Staff turn a key on the outside of a robot to free its brakes. The key switch must stay on the frame when the round cover is pulled off outward, so it needs a holder of its own.

Datum: the key's axis, where it crosses a plane 6 mm inside the cover. The frame plate's underside is 28 mm above the axis. It has two 3.4 mm holes, 9 mm to each side and 13 mm behind the datum plane, and screws come down through them from above.

The switch has a 28 x 28 x 45 mm body behind its shoulder. In front of that is a threaded 16 mm neck, 7 mm long, with two upright flats 15 mm apart. A 3 mm nut goes on from the front. The key turns 90 degrees by hand and the body must not follow it. Keep everything inside the cover. Dry, indoors, 150 a year.

An angle of 2 mm galvanised sheet, laser-cut and bent once, hangs the switch from the plate. At 150 a year that needs no tool, and the zinc suits a dry interior.

The upright face is 32 mm wide and ends 14 mm below the axis, level with the switch's body, with rounded lower corners. Its hole is 16.5 mm across with flats 15.5 apart. The neck's own flats lock in it, so the nut does not have to resist the key.

The shoulder bears on the back of the sheet. The neck then reaches 5 mm in front of it, enough for the 3 mm nut and still 1 mm inside the cover.

The foot runs 20 mm back over the body. Its two M3 holes are tapped in the sheet, so no loose nut has to be held above the switch. The screws are driven from above.

CAD program (OpenSCAD, mm):

```openscad
// Release bracket. Hangs from the frame plate. The flats of its hole keep the key switch from turning with the key. The origin is the datum; y is up and z points outward, to the cover.

$fn = 96;

// brackets and their inside bend radius
SHEET_T = 2;
SHEET_R = 2;
MIDDLE_Z = 250;
MIDDLE_T = 4;
SENSOR_W = 32;
SENSOR_FOOT = 20;
SENSOR_SCREW = [9, 13];
PUSH_D = 16;
PUSH_HOLE = 16.5;
POWER_SWITCH_Z = 218;  // height of the key's axis, from the same zero as the plate's top, MIDDLE_Z
RELEASE_BODY = [28, 28, 45];
RELEASE_FLATS = 15;
MIDDLE_UNDER = MIDDLE_Z - MIDDLE_T;

top = MIDDLE_UNDER - POWER_SWITCH_Z - SHEET_T / 2;  // middle of the foot's sheet
bottom = -RELEASE_BODY[1] / 2;
corner_r = 4;
eps = 0.01;

// The area inside a bend of radius r, out to the ends of the sheet and past them by extra.
module inside_bend(r, extra = 0) {
    y = top + SHEET_T / 2 - SHEET_R - SHEET_T;
    z = -SHEET_R - SHEET_T;
    hull() {
        translate([y, z]) circle(r);
        polygon([
            [bottom - extra, z + r],
            [bottom - extra, -SENSOR_FOOT - extra],
            [y + r, -SENSOR_FOOT - extra]
        ]);
    }
}

// The section of the bent sheet, y to the right and z up.
module bent() {
    difference() {
        inside_bend(SHEET_R + SHEET_T);
        inside_bend(SHEET_R, eps);
    }
}

// A round with two flats.
module flatted(d, flats) {
    intersection() {
        circle(d = d);
        square([flats, d + 1], center = true);
    }
}

// What rounding takes off the lower right corner of the plate.
module corner_cut(r) {
    translate([SENSOR_W / 2 - r, bottom + r])
        difference() {
            translate([0, -r - eps]) square(r + eps);
            circle(r);
        }
}

difference() {
    rotate([90, 0, 90])
        linear_extrude(SENSOR_W, center = true)
            bent();

    translate([0, 0, -SHEET_T - eps])
        linear_extrude(SHEET_T + 2 * eps) {
            for (side = [0, 1])
                mirror([side, 0]) corner_cut(corner_r);
            flatted(PUSH_HOLE, RELEASE_FLATS + PUSH_HOLE - PUSH_D);
        }

    for (x = [-SENSOR_SCREW[0], SENSOR_SCREW[0]])
        translate([x, top, -SENSOR_SCREW[1]])
            rotate([90, 0, 0])
                cylinder(r = 1.5, h = SHEET_T + 2 * eps, center = true);
}
```
